- Carries torque along a robot's forearm, between two other shafts on the same axis. Datum: its motor end.
- Outside it: a tube of 40 mm bore.
- Inside it: an 18 mm shaft on two needle bearings, 24 mm outside and 12 mm long, at 258–270 and 981–993 mm.
- Motor end: a keyed gear to 20 mm, then a 35 mm bore ball bearing to 34 mm.
- Far end: a 35 mm bore ball bearing from 946 to 956 mm, 2 mm of shims, then a keyed 35 mm bore mitre gear. The gear's retaining face is at 988 mm.
- Both keys: 10 mm wide, 6 mm high, 16 mm long.
- Peak torque 44 N m, up to 2,130 rpm.
- The inner shaft's thrust bearing rests on the far end, at 993 mm.
- 40 a year.

The outer tube's 40 mm bore and the inner shaft's needles leave a narrow ring to work in. I make the shaft 38 mm outside, 1 mm clear all round, from drawn 42CrMo4 tube with a 22 mm bore. Starting from tube avoids drilling a metre of steel.

Both ends are ground to 35.01 mm for gears and bearings, and the 38 mm body gives each bearing its shoulder. The length is 993 mm. Between bearings it first whirls near 5,400 rpm with the inner shaft's mass, well above 2,130.

The far needle sits in a 24 mm bore at the end. The other must pass 258 mm down the tube, so the bore is opened to 24.5 mm as far as its seat. This leaves only 1.55 mm under the motor-end keyway. The load allows it: 44 N m gives about 7 MPa in the plain ring, before the keyway's effect. A 33 mm groove at 988 mm takes the circlip that holds the mitre gear.

CAD program (build123d, mm):

```python
"""J5 shaft. z runs from the elbow's axis: the motor end, the brief's datum, is at z = 248 and the far end at z = 1241."""

from typing import NamedTuple
from build123d import *

X = Vector(1, 0, 0)
Z = Vector(0, 0, 1)
ADD, CUT = Mode.ADD, Mode.SUBTRACT
STOCK = 3  # left on a casting wherever it is machined
LEAD = 0.5  # lead-in chamfer of seats and shaft ends
SNUG = 0.01  # a bearing's seat on a shaft is k5; its outer ring slides into an H7 bore, so that the balls keep their clearance
PITCH = {3: 0.5, 4: 0.7, 5: 0.8, 6: 1, 8: 1.25, 10: 1.5, 12: 1.75, 16: 2, 20: 2.5, 24: 3, 30: 2}
KEYS = {17: (5, 3, 2.3), 24: (8, 4, 3.3), 35: (10, 3.7, 3.3), 50: (14, 4, 2.1), 125: (32, 7.6, 3.5)}  # DIN 6885 by shaft: width, depth in shaft, in hub
LOOSE_KEYS = {17: ("Small key", 5, 12), 35: ("Medium key", 6, 16), 50: ("Large key", 6, 22)}  # height and length; hollow shafts take the low form


def at_z(z, x=0, y=0, way=1):
    return Plane((x, y, z), X, Z * way)


class Holes(NamedTuple):
    """Like holes that open toward out. kind: through, flat, ream, tap or tap through."""
    points: list
    out: Vector
    d: float
    depth: float
    kind: str = "through"


class Seat(NamedTuple):
    """A round recess below a plane. core: the hole that is there before; island: a spigot left standing."""
    plane: Plane
    d: float
    depth: float
    core: float = 0
    island: float = 0
    lead: float = LEAD


class Pad(NamedTuple):
    """An oblong with round corners, milled down to a plane."""
    plane: Plane
    length: float
    width: float
    height: float = STOCK
    corner: float = 11


class Groove(NamedTuple):
    """A groove below a plane: in a bore, or round a shaft if it has a root."""
    plane: Plane
    d: float
    width: float
    root: float = 0


FOREARM = 1280
J5_GEAR_X = 234
J4_GEAR_X = 268
LARGE_MITRE, SMALL_MITRE = (36, 35, 36, 68), (20, 17, 18, 35)  # teeth, bore, and front and back from the apex
LARGE_PINION, PINION_RECESS = (*LARGE_MITRE[:3], 74), (48, 44)
NEEDLE, THRUST_BEARING, SHIM = (24, 18, 12), (30, 17.1, 4), (45, 35.1, 2)  # outside, bore, width
SHAFT_CIRCLIP = (40.8, 33, 1.5)


def outline(corners):
    """A face through corners (u, v) or (u, v, radius)."""
    turning = sum(a[0] * b[1] - a[1] * b[0] for a, b in zip(corners, [*corners[1:], corners[0]]))
    with BuildSketch() as sketch:
        Polygon(*[c[:2] for c in (corners if turning > 0 else corners[::-1])], align=None)
        for u, v, r in (c for c in corners if len(c) > 2 and c[2]):
            fillet(sketch.vertices().sort_by_distance((u, v, 0))[0], r)
    return sketch.face()


def oblong(length, width, r=0, u=0, v=0):
    return [(u + i * length / 2, v + j * width / 2, r) for i, j in ((-1, -1), (1, -1), (1, 1), (-1, 1))]


def turned(plane, profile, mode=ADD):
    """A profile of (diameter, z) or (diameter, z, radius), revolved about the plane's normal."""
    half = plane.location * (Plane.XZ * outline([(p[0] / 2, *p[1:]) for p in profile]))
    revolve(half, Axis(plane.origin, plane.z_dir), mode=mode)


def broken(steps, way=-1, edge=LEAD):
    """Steps (diameter, z) of a shaft, or with way = 1 of a bore, with a chamfer at both ends."""
    (d0, z0), (d1, z1) = steps[0], steps[-1]
    return [(d0 + 2 * way * edge, z0), (d0, z0 + edge), *steps[1:-1], (d1, z1 - edge), (d1 + 2 * way * edge, z1)]


def lathe_part(outside, inside=None):
    turned(Plane.XY, outside + (inside or [(0, outside[0][1]), (0, outside[-1][1])])[::-1])


def cutter(plane, d, depth):
    return Solid.make_cylinder(d / 2, depth + 0.5, plane.offset(-depth))


def chips(c):
    """The solids that a hole pattern, seat, pad or groove takes away."""
    if isinstance(c, Holes):
        mouths = [Plane(p, z_dir=c.out) for p in c.points]
        if c.kind != "tap":
            return [cutter(mouth, c.d, c.depth + 0.5 * ("through" in c.kind)) for mouth in mouths]
        hole = cutter(Plane.XY, c.d, c.depth).fuse(cutter(Plane.XY, c.d - PITCH[c.d], c.depth + 2 * PITCH[c.d]))  # the core hole goes deeper
        return [mouth * hole for mouth in mouths]
    if isinstance(c, Seat):
        rim = [(c.d, -c.lead), (c.d + 2 * c.lead + 1, 0.5)] if c.lead else [(c.d, 0.5)]
        middle = [(c.island - 2 * LEAD - 1, 0.5), (c.island, -LEAD)] if c.island else [(0, 0.5)]
        half = Plane.XZ * outline([(d / 2, z) for d, z in [(c.island, -c.depth), (c.d, -c.depth), *rim, *middle]])
        return [c.plane * Solid.revolve(half, 360, Axis.Z)]
    if isinstance(c, Pad):
        return [c.plane * Solid.extrude(outline(oblong(c.length, c.width, min(c.corner, c.width / 2 - 0.01))), Z * (c.height + 0.5))]
    return [c.plane * Solid.revolve(Plane.XZ * outline([(c.root / 2, -c.width), (c.d / 2, -c.width), (c.d / 2, 0), (c.root / 2, 0)]), 360, Axis.Z)]


def machine(cuts):
    if cuts:
        add([solid for c in cuts for solid in chips(c)], mode=CUT)


def key_seat(d, z):
    width, depth, _ = KEYS[d]
    return Pad(Plane((d / 2 - depth, 0, z), Z, X), LOOSE_KEYS[d][2], width, depth, width / 2)


BEARINGS = {"6004": (20, 42, 12), "6007": (35, 62, 14), "6010": (50, 80, 16), "6203": (17, 40, 12), "6812": (60, 78, 10), "6907": (35, 55, 10)}
J5_NOSE = FOREARM - LARGE_PINION[3] - SHIM[2] - BEARINGS["6907"][2]
J5_ENDS = (J5_GEAR_X + 14, FOREARM - SMALL_MITRE[3] - THRUST_BEARING[2])
NEEDLES = (J5_ENDS[0] + 258, J5_ENDS[1] - NEEDLE[2])  # on these the 18 mm inner shaft whirls at 5400 rpm; it runs at 2970 at most
J5_SHAFT = broken([(35 + SNUG, J5_ENDS[0]), (35 + SNUG, J4_GEAR_X + 14), (38, J4_GEAR_X + 14), (38, J5_NOSE), (35 + SNUG, J5_NOSE), (35 + SNUG, J5_ENDS[1])])
J5_TUBE = 22
NEEDLE_WAY = NEEDLE[0] + 0.5
J5_BORE = [(J5_TUBE, J5_ENDS[0]), (J5_TUBE, NEEDLES[1]), (NEEDLE[0], NEEDLES[1]), (NEEDLE[0], J5_ENDS[1] - LEAD), (NEEDLE[0] + 2 * LEAD, J5_ENDS[1])]
J5_DEEP_BORE = [(NEEDLE_WAY, J5_ENDS[0]), (NEEDLE_WAY, NEEDLES[0] - 0.2), (NEEDLE[0], NEEDLES[0]), (NEEDLE[0], NEEDLES[0] + NEEDLE[2] + 1), (J5_TUBE, NEEDLES[0] + NEEDLE[2] + 1.6)]
J5_GROOVE = Groove(at_z(FOREARM - PINION_RECESS[1], way=-1), 36, 1.6, SHAFT_CIRCLIP[1])
J5_SHAFT_CUTS = [key_seat(35, z) for z in (J5_ENDS[0] + 10, J5_ENDS[1] - 21)]
steps = J5_SHAFT
seats = [*J5_SHAFT_CUTS, J5_GROOVE]
bore = J5_DEEP_BORE + J5_BORE[1:]

with BuildPart() as part:
    lathe_part(steps, bore)
    machine(seats)

result = part.part
```
